- Two round bars, both 25 h9, cross at right angles with their axes 31 mm apart. This part holds one on the other.
- Each bar must slide and turn on its own while the other stays locked. A setter does this with a hexagon key, often.
- Datum: the upper bar's axis. The second bar lies 31 mm below it.
- Torque to hold: 23 N m about the upper bar, 9 N m about the lower.
- The lower bar may be a tube with a 3 mm wall.
- Room: two of these stand side by side on the upper bar, with centres as close as 40 mm.
- Traces of drawing oil, but bars are wiped before setting.
- A year's need is 120, two per tool.

Each bar needs its own lock, so the body is two slit rings at right angles, each with two lugs and one M8 screw. It is milled from 6061-T6: each outline is cut along its own bore, and the slits come last so that the bores stay round while they are cut.

The bores are 25.05 mm and 25 mm long. At 31 mm between axes, 6 mm of metal is left between them. The rings are 34 mm outside, so two clamps close up to 34 mm. The key needs more: at 40 mm, a lower screw whose head faces the other clamp has 40 − 8.5 − 8 − 10 = 13.5 mm in front of it, and the short arm of a 6 mm key is about 32 mm long. So the two clamps go on the upper bar with the heads of their lower screws facing apart: one is turned half round, which also puts its upper screw's head on the other side of the bar. A clamp slides on either way round, so the tool's assembly drawing is to show this.

A screw at 10 N m pulls 6.2 kN. With friction of 0.15 on both sides of the bar, that holds 6,200 × 2 × 0.15 × 0.0125 = 23 N m before the ring's lever adds to it. The screw sits 21 mm from the bore's axis, clear of the bar. Its clearance hole is in one lug and 9 mm of thread in the other, so no nut can be lost. Without that lever the upper bar has no margin, so the grip is to be tested on both bars.

The part in CadQuery (millimetres):

```python
"""Cross clamp. Two go on the upper bar with the heads of their lower screws facing apart."""

import cadquery as cq

LEAD = 0.5  # lead-in chamfer of the bores
SLIT = 2
M6, M8, M10 = (6, 1, 5), (8, 1.25, 6.8), (10, 1.5, 8.5)
CLEAR = {M6: 6.6, M8: 9, M10: 11}  # clearance holes, ISO 273
COUNTERBORE = {M6: 11, M8: 14, M10: 17}
BAR_BORE = 25.05
CLAMP_OFFSET = 31  # upper bar's axis to lower bar's axis
CLAMP_W = 25
RING_D = 34
LUG_W, LUG_H, LUG_R = 20, 29, 4
CLAMP_BLEND = 6.5
PINCH_Z = 21  # bore axis to pinch screw
PINCH_SEAT = 8.5  # slit to the screw's spot face


def other_half(shape):
    """The upper bar's half turned over onto the lower bar."""
    return shape.rotate((0, 0, -CLAMP_OFFSET / 2), (1, 1, -CLAMP_OFFSET / 2), 180)


def clamp_outline():
    """The cross clamp seen along a bore: that bore's ring and lugs above, the other ring's flanks below."""
    height = CLAMP_OFFSET + LUG_H
    return (
        cq.Workplane("XZ")
        .circle(RING_D / 2)
        .extrude(RING_D, both=True)
        .moveTo(0, LUG_H / 2)
        .rect(LUG_W, LUG_H)
        .extrude(RING_D, both=True)
        .moveTo(0, -height / 2)
        .rect(CLAMP_W, height)
        .extrude(RING_D, both=True)
        .edges("|Y")
        .edges("<Z")
        .fillet(LUG_R)
        .edges("|Y")
        .filter(lambda e: 1 < abs(e.Center().z) < RING_D / 2)
        .fillet(CLAMP_BLEND)
    )


# bar bore with a lead-in at both ends
bore = (
    cq.Workplane("XY")
    .polyline(
        [
            (0, -CLAMP_W / 2),
            (BAR_BORE / 2 + LEAD, -CLAMP_W / 2),
            (BAR_BORE / 2, -CLAMP_W / 2 + LEAD),
            (BAR_BORE / 2, CLAMP_W / 2 - LEAD),
            (BAR_BORE / 2 + LEAD, CLAMP_W / 2),
            (0, CLAMP_W / 2),
        ]
    )
    .close()
    .revolve(360, (0, 0, 0), (0, 1, 0))
)

# pinch screw: spot face, clearance up to the slit, thread beyond it
pinch = (
    cq.Workplane("YZ", origin=(-PINCH_SEAT, 0, 0))
    .moveTo(0, PINCH_Z)
    .circle(COUNTERBORE[M8] / 2)
    .extrude(-RING_D / 2)
    .moveTo(0, PINCH_Z)
    .circle(CLEAR[M8] / 2)
    .extrude(PINCH_SEAT)
    .moveTo(0, PINCH_Z)
    .circle(M8[0] / 2)
    .extrude(RING_D)
)

slit = cq.Workplane("XY").box(SLIT, CLAMP_W, LUG_H, centered=(True, True, False))

outline = clamp_outline()
clamp = outline.intersect(other_half(outline))
for tool in (bore, pinch, slit):
    clamp = clamp.cut(tool).cut(other_half(tool))

result = clamp
```
